In a telescopic column, this part carries the motion of a ball nut up to the head that closes the innermost section. Heights are from the nut's shoulder.

- Below: the nut's nose, M36 x 1.5, 14 long, standing up from the shoulder.
- Above: the head's flat underside at 608.3. A spigot 34.4 across and 14 long hangs from it, with four radial M4 threads 7 below the underside, 90° apart.
- Inside: a screw with a 33 mm buffer on its end passes along the part.
- Outside: the column's wall is 22 from the axis on one side, and flat cables run 23 from it on the other.
- Thrust: 2,870 N in steady drive, 4,520 N at stall, with up to 7 N m of torque from the nut if it runs against its stop. The head may also be pulled back.
- 20 a year.

The room decides the section. A 33 mm buffer must pass inside and a wall stands 22 from the axis, so I take drawn 6061 tube, 41.3 outside with a 3.2 wall. That leaves about 1 mm round the buffer and 1.4 to the wall.

The lower end is threaded M36 x 1.5 for 17, so the nut's 14 mm nose goes fully home and the tube's end seats on its shoulder. The wall beside the thread is still 2.6. The nut's 7 N m can unscrew this joint, so it goes together with medium threadlocker and is tightened to about 30 N m.

The upper end is cut square at 608.3 and bears on the head, so thrust doesn't pass through screws. Four countersunk M4 holes centre the spigot and take pull and torque, with heads no more than 0.5 proud of the tube.

The countersinks leave about 300 mm², so 4,520 N gives 15 MPa. Euler's buckling load, with pinned ends, is about 128 kN, but the tube never gets there: in T6 temper, at 240 MPa, it yields at the countersinks at about 72 kN. That is still 16 times the stall thrust. Strength is not what sets the wall.

CAD program (build123d, mm):

```python
"""Push tube. Screwed tight on the upper ball nut, it carries the inner tube and covers the hollow screw"""

from build123d import *

DOWN = (0, 0, -1)
RIGHT = (1, 0, 0)
ON, UNDER = (Align.CENTER, Align.CENTER, Align.MIN), (Align.CENTER, Align.CENTER, Align.MAX)
CLEARANCE = {2.5: 2.9, 3: 3.4, 4: 4.5, 5: 5.5, 6: 6.6, 8: 9}
COUNTERBORE = {3: 6.5, 4: 8, 5: 10, 6: 11}
T3_8 = 9.53
T1_2 = 12.7
STAGE_L = 712
TAIL_Z = 16.5
STAGE_STEP = 7
MIDDLE_Z = TAIL_Z + T3_8
INNER_Z = MIDDLE_Z + STAGE_STEP
TOP_NUT_Z = 88
TOP_NUT_L = 36
NOSE_D = 36
NOSE_PITCH = 1.5
NOSE_L = 14
PUSH_D = 41.275
PUSH_WALL = 3.175
PUSH_SPIGOT = 14
PUSH_L = INNER_Z + STAGE_L - T1_2 - TOP_NUT_Z - TOP_NUT_L


def facing(point, out):
    return Plane(origin=point, z_dir=out).location


def drill(points, out, d, depth, through=True, tap=0, thread=0, counterbore=None, countersink=0, ream=False, pitch=0):
    """Holes in the piece being built, from a face that looks along out. Threads are plain, at their major diameter."""
    with Locations(*[facing(p, out) for p in points]):
        Cylinder(d / 2, depth, align=UNDER, mode=Mode.SUBTRACT)
        if tap:
            Cylinder(tap / 2, thread, align=UNDER, mode=Mode.SUBTRACT)
        if counterbore:
            Cylinder(counterbore[0] / 2, counterbore[1], align=UNDER, mode=Mode.SUBTRACT)
        if countersink:
            Cone(d / 2, countersink / 2, (countersink - d) / 2, align=UNDER, mode=Mode.SUBTRACT)


def fine_tapped(points, out, size, pitch, depth, through=True):
    drill(points, out, size - pitch, depth, through, tap=size, thread=depth, pitch=pitch)


def clearance(points, out, size, depth, head=0, sunk=False):
    drill(points, out, CLEARANCE[size], depth, counterbore=(COUNTERBORE[size], head) if head else None, countersink=2.24 * size if sunk else 0)


def disc(d, z0, z1, at=(0, 0), mode=Mode.ADD):
    with Locations((*at, z0)):
        Cylinder(d / 2, z1 - z0, align=ON, mode=mode)


PUSH_BORE = PUSH_D - 2 * PUSH_WALL
PUSH_WAYS = [Vector(RIGHT).rotate(Axis.Z, turn) for turn in (45, 135, 225, 315)]

with BuildPart() as p:
    disc(PUSH_D, 0, PUSH_L)
    disc(PUSH_BORE, 0, PUSH_L, mode=Mode.SUBTRACT)
    fine_tapped([(0, 0, 0)], DOWN, NOSE_D, NOSE_PITCH, NOSE_L + 3, through=False)
    for way in PUSH_WAYS:
        clearance([way * PUSH_D / 2 + Vector(0, 0, PUSH_L - PUSH_SPIGOT / 2)], way, 4, PUSH_WALL + 0.2, sunk=True)

result = p.part
```
